Lower half of the gearbox for a robot's right mop. Places are (outboard, rearward) from the spindle; heights are above the floor.

- The upper half meets it at 39.2, with ST2.2 screws at (34, ±19.5) and (−18.5, 6).
- The motor lies on that plane along the outboard axis: face at 23.5, can 27.7 × 32.6, boss 10. The can has a slot 3 wide and 5 long underneath, centred 9 from its face.
- Spindle gear: bearing 6802 (15 × 24 × 5) from 24.7 to 29.7, with a 15 × 21 × 3 seal below.
- Worm wheel: on a 2 × 18 pin at (11.8, 11.1), foot at 26; the wheel starts at 30.3 and is 16.8 across.
- Chassis: floor at 21.5; screw bosses at (−10, 26.5) and (46, −19.5), tops at 37.2.

The wet pad spins below. Gear teeth push with up to 28 N. Quantity: 300,000 a year.

Splitting the box on the motor's axis lets each half draw from a plain mould and clamp half the can. I mould this half in PC-ABS, since it holds a pressed pin, a bearing and a motor.

The tub has 2 mm walls and its floor at 29.7 mm. Below the floor a 28 mm boss goes down to the chassis. It holds the bearing in a 23.92 mm seat and the seal in a 20.92 mm one, so water from the pad meets the seal first.

Outboard, a half pipe runs to 52 mm. Its bore is 0.08 mm under the can's size and grips it. A small key rises into the can's slot, so the motor can neither turn nor slide, and needs no screws.

The worm wheel's pin presses 4.1 mm deep into a 1.98 mm hole. Flat lugs at the split take the cover's screws and rest on the chassis bosses. The core reaches out through the pipe.

The part in CadQuery (millimetres):

```python
"""Right mop case. Drawn as the left one, with outboard on +x, and mirrored at the end, so that outboard is -x; the origin lies on the spindle's axis, at the height of the floor."""

import math
import cadquery as cq

SHELL = 2.5  # wall of the chassis and the skin
WALL = 2
DRAFT = 1
LEAN = 0.6  # draft of ribs, bosses and bores
PLAY = 0.2
PRESS = 0.08
PIN_STRAIN = 0.01
LAND, LEAD_IN = 2.5, 0.3  # the straight part of a moulded seat, and the chamfer at its mouth
SMALL_BOSS, SMALL_PILOT, SMALL_CLEAR = 4.6, 1.8, 2.5  # for tapping screws ST2.2
SMALL_DEPTH = 6
FLOOR = 19  # underside of the chassis
FLOOR_TOP = FLOOR + SHELL
MODULE = 0.6
PIN_D = 2
PIN_BOSS = 4.4
MOP_MOTOR = (27.7, 32.6, 10, 2, 2.3, 12, 16, 2.5)
MOP_TEETH = 36
MOP_PINION_TEETH = 18
WORM_WHEEL_TEETH = 26
WORM_D = 6.6
WORM_PIN_Z = 26
MOP_SPLIT, MOP_FACE_X, MOP_PIPE_END, MOP_CASE = 39.2, 23.5, 52, (-15, 23.5, -15, 22.5, 9)
MOP_LOWER = (15, 24, 5)
MOP_LOWER_Z = 24.7
MOP_SEAL = (15, 21, 3)
MOTOR_VENT = (3, 5, 9)  # width, length and place of the slot in a can, which keys the mop motors
MOP_SCREWS, MOP_EARS = [(34, 19.5), (34, -19.5), (-18.5, 6)], [(-10, 26.5), (46, -19.5)]


def lean(height, draft=DRAFT):
    return height * math.tan(math.radians(draft))


def discs(d, z0, z1, draft=0, centres=((0, 0),)):
    """Round prisms from z0 to z1; with draft they narrow toward z1."""
    return cq.Workplane("XY", origin=(0, 0, z0)).pushPoints(list(centres)).circle(d / 2).extrude(z1 - z0, taper=draft)


def bosses(centres, root, tip):
    """Screw bosses that widen toward their root."""
    return discs(SMALL_BOSS + 2 * lean(abs(tip - root), LEAN), root, tip, LEAN, centres)


def seat(d, floor, mouth):
    """A bore that is straight where it grips, and opens from there to its mouth."""
    r = d / 2 + lean(mouth - floor - LEAD_IN - LAND)
    return (
        cq.Workplane("XZ")
        .polyline([(0, floor), (d / 2, floor), (d / 2, floor + LAND), (r, mouth - LEAD_IN), (r + LEAD_IN, mouth), (0, mouth)])
        .close()
        .revolve(360, (0, 0, 0), (0, 1, 0))
    )


def pressed(d):
    """The hole in PC-ABS for a steel pin."""
    return d * (1 - PIN_STRAIN)


MOP_IDLER_Y = (WORM_D + MODULE * WORM_WHEEL_TEETH) / 2
MOP_IDLER = (math.sqrt((MODULE * (MOP_TEETH + MOP_PINION_TEETH) / 2) ** 2 - MOP_IDLER_Y**2), MOP_IDLER_Y)


def along_x(d, x0, x1):
    """A rod on the motor's axis."""
    return cq.Workplane("YZ", origin=(x0, 0, MOP_SPLIT)).circle(d / 2).extrude(x1 - x0)


def below_split(x0, x1):
    """The room under the split from x0 to x1, with leaning ends."""
    return cq.Workplane("XY", origin=((x0 + x1) / 2, 0, MOP_SPLIT)).rect(x1 - x0, 60).extrude(-20, taper=LEAN)


def gearcase(inset, level):
    """The gearcase's block from the split down to level, its sides set in by inset."""
    x0, x1, y0, y1, r = MOP_CASE
    section = cq.Sketch().rect(x1 - x0 - 2 * inset, y1 - y0 - 2 * inset).vertices().fillet(r - inset)
    return (
        cq.Workplane("XY", origin=((x0 + x1) / 2, (y0 + y1) / 2, MOP_SPLIT))
        .placeSketch(section)
        .extrude(level - MOP_SPLIT, taper=DRAFT)
    )


def mop_lug(x, y):
    """A lug from a screw to the middle of the case or the pipe."""
    if x > -15:
        middle, length, angle = (x, y / 2, MOP_SPLIT), abs(y), 90
    else:
        middle, length, angle = (x / 2, y, MOP_SPLIT), abs(x), 0
    return cq.Workplane("XY", origin=middle).slot2D(length + 7, 7, angle).extrude(-WALL)


def make_left_mop_case():
    floor = MOP_LOWER_Z + MOP_LOWER[2]

    # the gearcase, with the half pipe that grips the motor
    pipe = along_x(MOP_MOTOR[0] + 2 * WALL, MOP_FACE_X - 3, MOP_PIPE_END)
    case = gearcase(0, floor - WALL).union(pipe.intersect(below_split(MOP_FACE_X - WALL - 0.4, MOP_PIPE_END)))
    for x, y in MOP_SCREWS + MOP_EARS:
        case = case.union(mop_lug(x, y))
    case = (
        case.union(bosses(MOP_SCREWS, MOP_SPLIT - WALL, MOP_SPLIT - 7))
        .union(discs(MOP_LOWER[1] + 4, floor - WALL, FLOOR_TOP, DRAFT))
        .union(bosses([MOP_IDLER], floor - WALL, floor - 5))
    )

    # rooms for the gears, the motor's collar and its can
    can = along_x(MOP_MOTOR[0] - PRESS, MOP_FACE_X - 1, MOP_PIPE_END)
    case = (
        case.cut(gearcase(WALL, floor))
        .cut(along_x(MOP_MOTOR[2] + 0.1, MOP_FACE_X - 3, MOP_FACE_X + 1))
        .cut(can.intersect(below_split(MOP_FACE_X - 0.15, 90)))
    )

    # the key in the can's slot
    key = (
        cq.Workplane("XY", origin=(MOP_FACE_X + MOTOR_VENT[2], 0, MOP_SPLIT - MOP_MOTOR[0] / 2 - 0.5))
        .rect(MOTOR_VENT[1] - PLAY, MOTOR_VENT[0] - 0.1)
        .extrude(1.4)
    )

    return (
        case.union(key)
        .union(discs(PIN_BOSS, floor, floor + 0.4, centres=[MOP_IDLER]))
        .cut(discs(pressed(PIN_D), floor + 0.4, WORM_PIN_Z, centres=[MOP_IDLER]))
        .cut(seat(MOP_LOWER[1] - PRESS, MOP_LOWER_Z, floor))
        .cut(discs(MOP_SEAL[1] - PRESS, MOP_LOWER_Z, FLOOR_TOP, DRAFT))
        .cut(discs(SMALL_PILOT, MOP_SPLIT, MOP_SPLIT - SMALL_DEPTH, LEAN, MOP_SCREWS))
        .cut(discs(SMALL_CLEAR, MOP_SPLIT, MOP_SPLIT - WALL, centres=MOP_EARS))
    )


result = make_left_mop_case().mirror("YZ")
```
